An axial pump draws water up through a pool robot's filter and blows it out at the top. This is its rotor. z = 0 at the motor shaft's upper end, upwards positive.
1. The shaft is 7.96 mm across, with a flat 3 mm from the axis over its last 14.5 mm, and an M4 left-hand thread in its end.
2. The round duct has a radius of 38.65 mm at z -14 and 38.35 mm at z 5.5.
3. The hub of the fixed vanes begins at z 11. The seal housing ends at z -22.8.
4. It turns clockwise seen from above, at 2,600 rpm. The motor gives 0.25 N m rated and 0.4 N m peak.
5. Flow: at least 15 m³/h.
6. Always wet, with sand and leaf scraps. 20,000 a year.

A flow of 15 m³/h in this duct needs about 1.05 m/s through the rotor. With 75 mm diameter and a 24 mm hub the open ring is 3,970 mm². A pitch of 41 mm at 2,600 rpm advances 1.78 m/s, or 25 m³/h without slip, which leaves 40 % for slip and losses. The real flow and torque are to be tested.

The tips run about 1 mm from the duct. Glass-filled PA6 is stiff and swells little; even 1 % growth would use only 0.4 mm of that gap.

It is injection moulded. Each of the four blades spans 70 degrees, so 20 degrees stay open between them in plan, and the two mould halves part without slides. Square to their faces, blades are up to 2.5 mm thick at the hub (2.9 mm measured upright) and 2.2 mm at the tip, and thin out towards both edges.

The flat drives over 7 mm; at 0.4 N m its edge sees about 25 MPa. The top takes one left-hand screw, which the rotation tightens.

CAD program (build123d, mm):

```python
"""Impeller. It turns clockwise from above, so the left-hand screw tightens. The shaft's upper end, z = 0 in the brief, lies at z = 218 here."""

import math
from build123d import *

SKIN = 2.5
DRAFT = 1
SHUT_OFF = 4  # degrees by which a face leans where a mould's steel shuts beside it
SHAFT_D = 8
FLAT = 3
IMPELLER_D, IMPELLER_Z, BLADES, BLADE_PITCH = 75, (202, 220.5), 4, 41


def tan(angle):
    return math.tan(math.radians(angle))


def outline(points, plane=Plane.XY):
    return Face(Wire.make_polygon([plane.from_local_coords(p) for p in points]))


def prism(face, z0, z1, draft=0):
    """A flat face raised from z0 to z1; with draft it narrows towards z1."""
    if not draft:
        return Solid.extrude(face.moved(Location((0, 0, z0))), (0, 0, z1 - z0))
    solid = Solid.extrude_taper(face if face.normal_at().Z > 0 else -face, (0, 0, abs(z1 - z0)), draft)
    return (solid if solid.center().Z * (z1 - z0) > 0 else solid.mirror(Plane.XY)).moved(Location((0, 0, z0)))


def block(x0, x1, y0, y1, z0, z1, r=0, draft=0):
    face = outline([(x0, y0), (x1, y0), (x1, y1), (x0, y1)])
    return prism(face.fillet_2d(r, face.vertices()) if r else face, z0, z1, draft)


def turned(profile, at=(0, 0)):
    """A profile of (radius, z) revolved about an upright axis."""
    return Solid.revolve(outline(profile, Plane.XZ), 360, Axis.Z).moved(Location((*at, 0)))


def pegs(places, d, root, tip, draft=DRAFT):
    """Round posts, or holes, that measure d at the tip and widen to the root."""
    return [turned([(0, root), (d / 2 + abs(tip - root) * tan(draft), root), (d / 2, tip), (0, tip)], at) for at in places]


def around(shape, count, start=0):
    return [shape.rotate(Axis.Z, start + 360 * k / count) for k in range(count)]


def flat_bore(d, flat, z0, z1):
    """A round with one flat, towards +X."""
    return (pegs([(0, 0)], d, z0, z1, 0)[0] & block(-d, flat, -d, d, z0, z1)).solid()


def blade_height(angle):
    return IMPELLER_Z[0] + 3.5 + BLADE_PITCH * angle / 360


def under_blade():
    """What lies between a blade's middle and the hub's lower face; it slopes down at both ends and outside."""
    low = IMPELLER_Z[0] - 1
    section = lambda angle, z: outline([(11, low), (45 + (z - low) * tan(2 * SHUT_OFF), low), (45, z), (11, z)], Plane.XZ).outer_wire().rotate(Axis.Z, angle)
    sections = [section(a, blade_height(a)) for a in range(0, 80, 10)]
    return Solid.make_loft(sections).fuse(Solid.make_loft([section(-3, low + 0.5), sections[0]]), Solid.make_loft([sections[-1], section(77, low + 0.5)])).solid()


(low, top), sections = IMPELLER_Z, []
for angle, t in zip(range(0, 80, 10), (0.45, 0.8, 1, 1.1, 1.1, 1, 0.8, 0.45)):
    z = blade_height(angle)
    sections.append(outline([(11, z - 1.3 * t), (IMPELLER_D / 2, z - t), (IMPELLER_D / 2, z + t), (11, z + 1.3 * t)], Plane.XZ).outer_wire().rotate(Axis.Z, angle))
with BuildPart() as impeller:
    with BuildSketch(Plane.XZ):
        Polygon((2.2, top), (9.3, top), (11.6, top - 2), (12, low), (10.1, low), (9.8, top - 3.2), (6.5, top - 3.2), (6.3, low + 2), (2.2, low + 2), align=None)
    revolve(axis=Axis.Z)
    add(around(Solid.make_loft(sections), BLADES) + around(under_blade() & turned([(11.3, low), (12.05, low), (12.3, top), (11.3, top)]), BLADES))  # under a blade the hub's draft is reversed
    add([flat_bore(SHAFT_D + 0.1, FLAT + 0.05, low, top - SKIN), *pegs([(0, 0)], SHAFT_D + 0.3, low, top - SKIN - 7)], mode=Mode.SUBTRACT)

result = impeller.part
```
